A therapist steadies an exoskeleton by two upright handles. This part joins the handle's tube to the arm below. Datum is the arm's top face.

The arm has an 18 mm bore, 26 mm deep, with a narrower wire way beneath. An M5 screw comes in from the outer side 14 mm below the face, and its tip ends 3.7 mm from the bore's axis. The tube above is 28 mm outside and 25 mm inside, and is glued on. A rubber grip is pushed down over it to 1 mm above the arm, so nothing there may be wider than 28 mm. A button's 2.2 mm lead runs up the middle. In a fall the therapist may pull rearward with 500 N at the top of the grip, 171 mm up. Two per machine, 120 a year.

A pull of 500 N at 171 mm bends the joint with 85 N m, and the 18 mm bore below limits the section that carries it. The spigot therefore stays nearly solid, with only a 7 mm hole for the lead: 85,500 / 556 mm³ = 154 MPa, comfortable in 7075. All faces are round, so it is turned and then drilled and tapped once from the side.

The small hole also leaves 5.5 mm of wall for the M5 thread, and the screw's tip stops short of the lead. Because that thread faces sideways, it lies where a rearward pull bends least.

A collar 4 mm high and 28 mm across seats on the arm and lets the grip slide over. Above it a 24.84 mm plug enters the tube for 30 mm, with 0.08 mm all round for adhesive. The plug is bored out to 19 mm, since the tube shares its load.

CAD program (build123d, mm):

```python
"""Handle foot."""

from build123d import *

LEAD = 0.5
HANDLE_Z = 162
HANDLE_D = 28
HANDLE_WALL = 1.5
SPIGOT_D = 18
SPIGOT_L = 24
COLLAR_T = 4
HANDLE_SCREW_Z = 148
PLUG_BORE, PLUG_FLOOR = 19, 9
UP = (Align.CENTER, Align.CENTER, Align.MIN)
CUT = Mode.SUBTRACT


def outline(points, mode=Mode.ADD):
    clockwise = sum(a[0] * b[1] - b[0] * a[1] for a, b in zip(points, points[1:] + points[:1])) < 0
    Polygon(*(points[::-1] if clockwise else points), align=None, mode=mode)


def bosses(points, d, z0, z1, mode=Mode.ADD):
    with Locations(*[(x, y, min(z0, z1)) for x, y in points]):
        Cylinder(d / 2, abs(z1 - z0), align=UP, mode=mode)


def holes(points, d, z0, z1):
    bosses(points, d, z0, z1, CUT)


def half_section(points):
    """The sketch of a turned piece, from (radius, z) corners."""
    with BuildSketch(Plane.XZ) as section:
        outline(points)
    return section.sketch


HANDLE_BORE = HANDLE_D - 2 * HANDLE_WALL
HANDLE_FOOT_SECTION = [(3.5, -SPIGOT_L), (SPIGOT_D / 2 - LEAD, -SPIGOT_L), (SPIGOT_D / 2 - 0.02, LEAD - SPIGOT_L), (SPIGOT_D / 2 - 0.02, 0), (HANDLE_D / 2, 0),
                       (HANDLE_D / 2, COLLAR_T), (HANDLE_BORE / 2 - 0.08, COLLAR_T), (HANDLE_BORE / 2 - 0.08, 33), (HANDLE_BORE / 2 - 1, 34),
                       (PLUG_BORE / 2, 34), (PLUG_BORE / 2, PLUG_FLOOR), (3.5, PLUG_FLOOR)]

with BuildPart() as foot:
    revolve(half_section(HANDLE_FOOT_SECTION), Axis.Z)
    with Locations(Plane.YZ):
        holes([(0, HANDLE_SCREW_Z - HANDLE_Z)], 5, 0, SPIGOT_D)

result = foot.part
```
